- The part is the vacuum chamber and frame of a gripper with 23 suction cups. Datum: centre of the underside, x along, z up.
- Cups: 8 each at y = ±45 and 7 at y = 0, pitch 49. Hollow G1/8 screws, reaching 7.5 in, hold them; each screw's 12 mm shoulder stops on the underside.
- A 6 mm ball rests on each screw with its centre at z = 9.1. It must rise 3 and shut near 34 l/min, then bleed about 9 l/min.
- End caps at x = ±180, outline 130 x 66: M5 at (y, z) = (±32, 57), (±57, 8); pilot 106.8 x 36.3, R8, centred at z = 33.75, entering 2.4.
- Top plates at x = ±103: M4 on 72 x 76, O-ring 48 x 2, screen 40 x 0.5, opening 32.
- M8 nuts 18 x 14 x 5.5 slide in at y = ±52 on top and z = 38 in the sides; their screws are tightened with 12 N m.
- Load: 867 N, carried by four top nuts, with 60 kPa vacuum inside. Quantity: 400 a year.

The pull of 23 cups has to reach four nuts in the top, through a hollow bar that stays airtight. An extrusion in 6063-T6 does this in one piece: floor, side walls and slots are continuous, and the raw bar is open only at its ends.

Three ridges on the 3.5 mm floor carry the valves. They are 13 mm wide, so 1.6 mm of metal stays beside each G1/8 thread, and reach 16 mm above the underside, to hold screw, ball and seat in line. The thread runs 8.9 deep, past the screw's end. The tap drill stops at 10.3, and an 8 mm pocket goes on to the 90 degree seat. That smaller pocket sets the closing flow, which samples must confirm. A 4 mm cutter, 1.1 off centre, leaves the bleed notch.

Each nut takes 867 / 4 = 217 N on lips 2.5 mm thick. Tightening loads them far more: 12 N m clamps with about 12 / (0.2 x 0.008) = 7500 N. That presses the top lips with 84 MPa and the side slots' narrower bearing with 160 MPa, just under the alloy's yield of 170 MPa, so the screws must not be tightened further. Screw holes for caps and plates end blind in solid bosses.

The model, in CadQuery:

```python
"""Cup body."""

import math
import cadquery as cq

width = 130
height = 66
body_l = 360
corner_r, edge_r, die_r = 4, 1, 0.5
wall, flank, chamber_r = 3.5, 4, 2  # floor, top and slot backs; lower side walls; the chamber's corners
flute_r, flute_z = 0.5, (4, 7.5, 11, 29)
drill_point = 118
slot_depth, slot_lip, slot_floor_r = 8.5, 2.5, 1
top_slot_y, top_opening, top_slot_w = 52, 10, 20
side_slot_z, side_opening = 38, 13
side_slot_w = 18.6  # centres the nut behind the wide opening, so that it bears on 1.4 or more of each lip
row_y = 45
ridge_h, ridge_w, ridge_top = 16, 13, 7
ball_d, ball_lift = 6, 3
seat_d = 6
valve_hole = 3.5
cup_pocket_d = 8  # beyond the nipple's tap drill; the gap round the ball sets the closing flow
cup_bleed_d, cup_bleed_offset = 4, 1.1  # 1.1 mm2, 9 l/min
cap_screw = 5
cap_screw_core = 4.2
upper_screw, lower_screw = (32, 57), (57, 8)
boss = 5.5  # metal round a screw's centre
cap_screw_tap, cap_screw_drill = 13, 16
pilot_play = 0.1
pilot_r = 8
mouth_cut, mouth_depth = 0.5, 3  # the pilot's seat is milled into the slots' backs, the ridges and the bosses
g18, g18_pitch, g18_core = 9.73, 0.907, 8.8
plate_x = 103
plate_screw_dx, plate_screw_dy = 72, 76
plate_screw = 4
plate_screw_core = 3.3
plate_screw_tap, plate_screw_drill = 8, 10
inlet_d = 32
screen_d = 40
screen_t = 0.5
screen_play = 0.2
seal_bore, seal_cord, seal_groove_w, seal_groove_depth = 48, 2, 2.8, 1.5
cup_pitch, cup_columns = 49, 8
nipple_thread_l, nipple_bore = 7.5, 5.1  # 1.5 N m, with a dry thread lock that can't run onto the ball
nipple_tap = nipple_thread_l + 1.5 * g18_pitch
nipple_drill = 10.3  # the tap drill's depth
SIDES = (-1, 1)


def staggered(columns, pitch):
    """Suction points in three rows; the middle row has one less."""
    rows = ((-row_y, columns), (0, columns - 1), (row_y, columns))
    return [((i - (n - 1) / 2) * pitch, y) for y, n in rows for i in range(n)]


def cone_h(d):
    """Height of a drill's point."""
    return d / 2 / math.tan(math.radians(drill_point / 2))


def resting(hole):
    """Height of a ball's centre over the hole that it rests in."""
    return math.sqrt(ball_d**2 - hole**2) / 2


def seat_apex(ball_z):
    """Apex of the 90 degree seat on which a ball shuts after its lift."""
    return ball_z + ball_lift + ball_d / 2 * math.sqrt(2)


def pocket_depth(ball_z, d):
    """Where a pocket's full diameter ends."""
    return seat_apex(ball_z) - seat_d / 2 - cone_h(d - seat_d)


cup_points = staggered(cup_columns, cup_pitch)
cup_ball_z = nipple_thread_l + resting(nipple_bore)
cap_screws = [(s * y, z) for y, z in (upper_screw, lower_screw) for s in SIDES]
plate_centres = [(s * plate_x, 0) for s in SIDES]
plate_holes = [(sx * plate_screw_dx / 2, sy * plate_screw_dy / 2) for sx in SIDES for sy in SIDES]
plate_screws = [(px + x, y) for px, _ in plate_centres for x, y in plate_holes]
slot_room = slot_depth - slot_lip
top_slot_floor, side_slot_floor = height - slot_depth, width / 2 - slot_depth
chamber_y = side_slot_floor - wall
mouth_w = 2 * (chamber_y + mouth_cut)
mouth_h = upper_screw[1] - boss - ridge_h + 2 * mouth_cut
pilot_z = ridge_h - mouth_cut + mouth_h / 2
seal_mean_d = seal_bore + seal_cord
recess_d, recess_depth = screen_d + 2 * screen_play, screen_t + screen_play / 2


def outline():
    """The outer shape of the extrusion."""
    return (
        cq.Workplane("XY")
        .box(body_l, width, height, centered=(True, True, False))
        .edges("|X and >Z").fillet(corner_r)
        .edges("|X and <Z").fillet(edge_r)
    )


def chamber():
    """The vacuum chamber: it runs round the slots, screw bosses and valve ridges."""
    side, slot_low, ceiling = width / 2 - flank, side_slot_z - side_slot_w / 2 - flank, top_slot_floor - wall
    boss_in, boss_out, boss_low = upper_screw[0] - boss, upper_screw[0] + boss, upper_screw[1] - boss
    shoulder = ridge_h - (ridge_w - ridge_top) / 2
    ledge = lower_screw[1] + boss
    half = [
        (ridge_top / 2, ridge_h), (ridge_w / 2, shoulder), (ridge_w / 2, wall),
        (row_y - ridge_w / 2, wall), (row_y - ridge_w / 2, shoulder), (row_y - ridge_top / 2, ridge_h),
        (row_y + ridge_top / 2, ridge_h), (row_y + ridge_top / 2 + ridge_h - ledge, ledge),
        (side, ledge), (side, slot_low), (chamber_y, slot_low), (chamber_y, ceiling),
        (boss_out + ceiling - boss_low, ceiling), (boss_out, boss_low), (boss_in, boss_low), (boss_in, height - wall),
    ]
    return (
        cq.Workplane("YZ", origin=(-body_l / 2, 0, 0))
        .polyline(half + [(-y, z) for y, z in reversed(half)])
        .close()
        .extrude(body_l)
        .edges("|X").fillet(chamber_r)
    )


def t_slot(room_w, opening):
    """A T-slot along X, standing on its floor."""
    neck = cq.Workplane("XY").box(body_l, opening, slot_depth, centered=(True, True, False))
    return (
        cq.Workplane("XY")
        .box(body_l, room_w, slot_room, centered=(True, True, False))
        .edges("|X and <Z").fillet(slot_floor_r)
        .edges("|X and >Z").fillet(die_r)
        .union(neck)
    )


def on_lip(edge):
    """Whether an edge along X belongs to a T-slot's lips."""
    c = edge.Center()
    return (
        math.isclose(abs(abs(c.y) - top_slot_y), top_opening / 2, abs_tol=1e-4)
        or math.isclose(abs(c.z - side_slot_z), side_opening / 2, abs_tol=1e-4)
    )


def extrusion():
    """The extrusion: one chamber and four T-slots."""
    top_slot, side_slot = t_slot(top_slot_w, top_opening), t_slot(side_slot_w, side_opening)
    profile = outline()
    for s in SIDES:
        profile = profile.cut(top_slot.translate((0, s * top_slot_y, top_slot_floor)))
        profile = profile.cut(
            side_slot.rotate((0, 0, 0), (1, 0, 0), -90 * s).translate((0, s * side_slot_floor, side_slot_z))
        )
    flutes = (
        cq.Workplane("YZ", origin=(-body_l / 2, 0, 0))
        .pushPoints([(s * width / 2, z) for s in SIDES for z in flute_z])
        .circle(flute_r)
        .extrude(body_l)
    )
    return profile.edges("|X").filter(on_lip).fillet(die_r).cut(flutes).cut(chamber())


def housing():
    """The extrusion with the caps' seats, two inlet positions on top, and the tapped holes for caps and plates."""
    bar = extrusion()
    seat = cq.Workplane("XY").box(2 * mouth_depth, mouth_w, mouth_h).edges("|X").fillet(pilot_r + pilot_play)
    for s in SIDES:
        end = cq.Plane(origin=(s * body_l / 2, 0, 0), xDir=(0, s, 0), normal=(s, 0, 0))
        bar = (
            bar.cut(seat.translate((s * body_l / 2, 0, pilot_z)))
            .copyWorkplane(cq.Workplane(end))
            .pushPoints(cap_screws).hole(cap_screw, cap_screw_tap)
            .pushPoints(cap_screws).hole(cap_screw_core, cap_screw_drill)
        )
    return (
        bar.copyWorkplane(cq.Workplane("XY", origin=(0, 0, height)))
        # inlet and the screen's recess
        .pushPoints(plate_centres).hole(inlet_d, wall)
        .pushPoints(plate_centres).hole(recess_d, recess_depth)
        # blind, so that they don't leak
        .pushPoints(plate_screws).hole(plate_screw, plate_screw_tap)
        .pushPoints(plate_screws).hole(plate_screw_core, plate_screw_drill)
        # O-ring grooves
        .pushPoints(plate_centres)
        .circle((seal_mean_d + seal_groove_w) / 2)
        .circle((seal_mean_d - seal_groove_w) / 2)
        .cutBlind(-seal_groove_depth)
    )


def valve_bore(ball_z, d, mouth):
    """One valve's room: its mouth as (radius, z) points, then a pocket of diameter d, the seat and the hole into the chamber."""
    apex = seat_apex(ball_z)
    return (
        cq.Workplane("XZ")
        .polyline([(0, 0), *mouth, (d / 2, pocket_depth(ball_z, d)), (seat_d / 2, apex - seat_d / 2),
                   (valve_hole / 2, apex - valve_hole / 2), (valve_hole / 2, ridge_h), (0, ridge_h)])
        .close()
        .revolve(360, (0, 0, 0), (0, 1, 0))
    )


mouth = [(g18 / 2, 0), (g18 / 2, nipple_tap), (g18_core / 2, nipple_tap), (g18_core / 2, nipple_drill),
         (cup_pocket_d / 2, nipple_drill + cone_h(g18_core - cup_pocket_d))]
bar, bore = housing(), valve_bore(cup_ball_z, cup_pocket_d, mouth)
# the seat's bleed notch
bleed = cq.Workplane("XY").center(cup_bleed_offset, 0).circle(cup_bleed_d / 2).extrude(ridge_h)
valve = bore.union(bleed).val()

result = (
    bar.copyWorkplane(cq.Workplane("XY"))
    .pushPoints(cup_points)
    .cutEach(lambda loc: valve.moved(loc))
)
```
